Once a motor's resolver has been turned to its electrical zero, something must hold its stator there by the rim, through vibration and at about 110 °C. The stator is 52.4 mm across and its rear face stands 0.2 mm proud of the holder around it, which has four M3 threads equally spaced at radius 29.5 mm; a 24 mm washer spins at the centre, the stator's six leads come out to the rear, and the cover around it all is 81 mm inside. Quantity is 2,000 a year.

The job needs a flat ring that bridges from the holder's threads to the stator's rim. I cut it by laser from 3 mm stainless 304, which needs no coating and, being practically non-magnetic, does not draw the resolver's field.

The 47 mm bore overlaps the stator by 2.7 mm all round and leaves the middle open for the leads and the spinning washer. Because the stator stands 0.2 mm proud, the ring presses on it before it can touch the holder.

Four 3.4 mm holes clear the M3 threads. The 69 mm outside leaves 3.3 mm of metal beyond them and 6 mm to the cover. The ring is tumbled so that no burr can cut a lead.

CAD program (OpenSCAD, mm):

```openscad
// Clamp ring.

$fn = 96;

CLEAR_M3 = 3.4;
DIAGONALS = [45, 135, 225, 315];
POST_R = 29.5;
CLAMP_T = 3;
CLAMP_BORE = 47;
CLAMP_D = 69;

module ring(d, bore, thickness, hole) {
    linear_extrude(thickness)
        difference() {
            circle(d = d);
            circle(d = bore);
            for (a = DIAGONALS)
                rotate(a)
                    translate([POST_R, 0])
                        circle(d = hole);
        }
}

ring(CLAMP_D, CLAMP_BORE, CLAMP_T, CLEAR_M3);
```
